This hub carries two folding blades on a drone's motor, 360 a year, outdoors. The motor's face has four M4 threads on a 23 mm circle, and a shaft head 16 mm across stands 2 mm proud at its centre. The blades pivot 32 mm either side of the shaft, on 8 mm steel pins whose heads, 11 x 1.5 mm, sit at the hub's underside and mustn't stand proud of it. Each blade's eye has a 12 mm radius and needs 9 mm of height with its washers, under a flat plate that holds the pins' upper ends. Shoulders on the blade must find a stop after about 104 degrees of swing either way. At 4,200 rpm each blade pulls outward with 1.9 kN, and the motor gives up to 5.5 N m.

The blades' pull runs straight from pin to pin, so the hub is a bar, 20 mm wide and 9 mm thick, milled from flat 6061. Beside a pin hole, after the sinking for the pin's head, about 100 mm² remain, which the whole 1.9 kN would stretch with 19 MPa. The pull acts 8.4 mm above the middle of this section, though, so if the top plate took no share, 16 N m would bend it too; with a section modulus of 150 mm³, that adds 107 MPa. The sum, 126 MPa, is still under half of the 276 MPa at which 6061-T6 yields.

The middle widens to a 34 mm round for the screws, blended with 5.5 mm fillets. Torque loads each screw with 5.5 / (4 x 0.0115) = 120 N. Their heads are sunk 5 mm, out of the way of the blades.

Two ribs, 4 x 16 mm, rise 9 mm and carry the top plate at the height that the eyes need. They stand 3 mm clear of the eyes, and also serve as the blades' stops. A recess, 16 mm wide and 2.3 mm deep, centres the hub on the shaft's head and leaves 0.3 mm above it, so the hub seats on the motor's face.

The model, in FreeCAD:

```python
"""Propeller hub. Its underside, which seats on the motor's face, is z = 63; the shaft's axis is z."""

import math
import FreeCAD as App
import Part
from FreeCAD import Vector

BOLT_HOLE = 4.3
BELL_TOP = 63
HUB_PCD = 23
SHAFT_HEAD = (16, 2)
BLADE_PIVOT = 32
HUB_W = 20
HUB_D = 34
HUB_T = 9
HUB_RIB = (15, 4, 16)
ROOT_T = 7.3
BLADE_WASHER = (20, 0.5)
WAVE_GAP = 0.7
BLADE_PIN_D = 8
BLADE_Z = BELL_TOP + HUB_T + BLADE_WASHER[1] + ROOT_T / 2
HUB_PLATE_Z = BLADE_Z + ROOT_T / 2 + BLADE_WASHER[1] + WAVE_GAP
BLADE_PIN_SINK = (11.5, 1.7)
SIDES = (1, -1)


def polar(r, angle):
    return r * math.cos(math.radians(angle)), r * math.sin(math.radians(angle))


def ring_of(count, r, start=0):
    return [polar(r, start + 360 * k / count) for k in range(count)]


def upright_edges(shape):
    return [e for e in shape.Edges if len(e.Vertexes) == 2 and e.BoundBox.ZLength > 1]


def drill(shape, places, d, depth, z=0):
    """Holes that run down from z, at points of the plan."""
    for x, y in places:
        shape = shape.cut(Part.makeCylinder(d / 2, depth, Vector(x, y, z - depth)))
    return shape


HUB_SCREWS = ring_of(4, HUB_PCD / 2, 45)
BLADE_PIVOTS = [(s * BLADE_PIVOT, 0) for s in SIDES]
HUB_SINK = 5
HUB_SINK_D = 7.5
HUB_RECESS = BELL_TOP + SHAFT_HEAD[1] + 0.3

r = HUB_D / 2
w = HUB_W / 2
neck = math.sqrt(r**2 - w**2)  # where the arms meet the round middle


def at(x, y):
    return Vector(x, y, BELL_TOP)


plan = Part.Wire([
    Part.makeLine(at(neck, -w), at(BLADE_PIVOT, -w)),
    Part.Arc(at(BLADE_PIVOT, -w), at(BLADE_PIVOT + w, 0), at(BLADE_PIVOT, w)).toShape(),
    Part.makeLine(at(BLADE_PIVOT, w), at(neck, w)),
    Part.Arc(at(neck, w), at(0, r), at(-neck, w)).toShape(),
    Part.makeLine(at(-neck, w), at(-BLADE_PIVOT, w)),
    Part.Arc(at(-BLADE_PIVOT, w), at(-BLADE_PIVOT - w, 0), at(-BLADE_PIVOT, -w)).toShape(),
    Part.makeLine(at(-BLADE_PIVOT, -w), at(-neck, -w)),
    Part.Arc(at(-neck, -w), at(0, -r), at(neck, -w)).toShape(),
])
hub = Part.Face(plan).extrude(Vector(0, 0, HUB_T))
hub = hub.makeFillet(5.5, [e for e in upright_edges(hub) if abs(e.CenterOfMass.x) < HUB_D / 2 - 1])

# the ribs carry the top plate
ribs = []
for s in SIDES:
    rib = Part.makeBox(
        HUB_RIB[1], HUB_RIB[2], HUB_PLATE_Z - BELL_TOP - HUB_T,
        Vector(s * HUB_RIB[0] - HUB_RIB[1] / 2, -HUB_RIB[2] / 2, BELL_TOP + HUB_T),
    )
    ribs.append(rib.makeFillet(1.5, upright_edges(rib)))
hub = hub.multiFuse(ribs).removeSplitter()

hub = drill(hub, HUB_SCREWS, BOLT_HOLE, HUB_T, BELL_TOP + HUB_T)
hub = drill(hub, HUB_SCREWS, HUB_SINK_D, HUB_SINK, BELL_TOP + HUB_T)
hub = drill(hub, BLADE_PIVOTS, BLADE_PIN_D, HUB_T, BELL_TOP + HUB_T)
hub = drill(hub, BLADE_PIVOTS, *BLADE_PIN_SINK, BELL_TOP + BLADE_PIN_SINK[1])
hub = drill(hub, [(0, 0)], SHAFT_HEAD[0], HUB_RECESS - BELL_TOP, HUB_RECESS)

result = hub
Part.show(result)
```
